This is the control surface of a tabletop air pump unit for home therapy, and it lies in a recess in the lid, 123 x 103 mm with 26 mm corners and 2 mm deep. From the recess's centre, a four-digit display shines through a 52 x 21 mm window 18 mm to the rear, and five touch keys lie in a row 24 mm to the front, 19 mm apart, each sensed by a spring that presses on the underside with about 0.5 N through an 11 mm hole. Patients must find the keys easily and tell the middle one, which is the power key, from the rest; the display should vanish when it is off, the surface is wiped daily, and 30,000 are needed a year.

One plain sheet with no openings gives dirt no way in and lets the touch keys sense through it. Smoked acrylic hides the display until it lights, and as an insulator it suits touch sensing. At 2 mm it lies flush with the rim of its recess.

The outline is 122.4 x 102.4 mm with 25.7 mm corners, which leaves 0.3 mm all round for the laser's cut and the lid's moulding tolerance. The five springs push up with only about 2.5 N together, so adhesive on the lid's deck holds the sheet without screws.

Each key is marked by an engraved ring, 0.15 mm wide and 0.3 mm deep, cut in the same laser set-up as the edge. Unlike print, it can't be wiped off. Four rings are 12 mm across and the middle one is 14 mm, so the power key stands out. The laser's heat leaves stress along the edge and the rings, where alcohol would craze the acrylic, so the sheets must be annealed at about 80 °C after cutting, and wiped only with mild soapy water.

CAD program (CadQuery, mm):

```python
"""Faceplate."""

import cadquery as cq

UNIT_W = 135
UNIT_D = 115
UNIT_R = 32
PANEL_T = 2
PANEL_RIM = 6
PANEL_GAP = 0.3
KEY_PITCH = 19
KEY_Y = -24
KEY_D = 12
MARK_W = 0.15
MARK_DEPTH = 0.3
POWER_KEY_D = 14
KEYS = [((k - 2) * KEY_PITCH, KEY_Y) for k in range(5)]
KEY_RINGS = [(x, y, KEY_D if x else POWER_KEY_D) for x, y in KEYS]

inset = PANEL_RIM + PANEL_GAP

part = (
    cq.Workplane("XY")
    .rect(UNIT_W - 2 * inset, UNIT_D - 2 * inset)
    .extrude(PANEL_T)
    .edges("|Z")
    .fillet(UNIT_R - inset)
)

for x, y, d in KEY_RINGS:  # the rings by which the touch keys are found
    ring = (
        cq.Workplane("XY", origin=(x, y, PANEL_T))
        .circle((d + MARK_W) / 2)
        .circle((d - MARK_W) / 2)
        .extrude(-MARK_DEPTH)
    )
    part = part.cut(ring)

result = part
```
